Between a compass dial's rim and its glass, something must take up the height errors and keep dust out. The rim's top is z = 0. It is flat from 34.7 to 36 mm radius and rounds away gently inside that. The glass, 72 mm across and 2 mm thick, has its underside at z = 0.7 and is held down by a bezel lip above; it should be pushed up against that lip with roughly 25 N, without hard contact below. The bezel's wall stands at 36.5 mm radius, and its opening shows everything within 33.3 mm. The piece must stay put on the dial while the glass is laid on. 20,000 a year are needed, at pennies each.

A soft ring does all of this in one piece. I cut it on a steel-rule die from black closed-cell foam with adhesive on one side. The adhesive goes down on the dial, so the ring stays in place while the glass is fitted.

The foam is a stock 1 mm thick and is squeezed to 0.7 mm. That 30 % gives it travel both ways for errors in the dial's and bezel's heights. The ring is 72 mm outside and 68 mm inside, an area of 440 mm², so 25 N is a pressure of only 0.057 MPa.

Its outside matches the dial and glass and clears the bezel's wall by 0.5 mm. Its bore, at 34 mm radius, lies 0.7 mm behind the edge of the bezel's opening, out of sight from straight above. The inner edge overhangs the rim's rounding by 0.7 mm, which soft foam tolerates.

The part in OpenSCAD (millimetres):

```openscad
// Spacer.

$fn = 256;

DIAL_D = 72;
SPACER_BORE = 68;
SPACER_T = 1;

eps = 0.01;

difference() {
    cylinder(d = DIAL_D, h = SPACER_T);
    translate([0, 0, -eps])
        cylinder(d = SPACER_BORE, h = SPACER_T + 2 * eps);
}
```
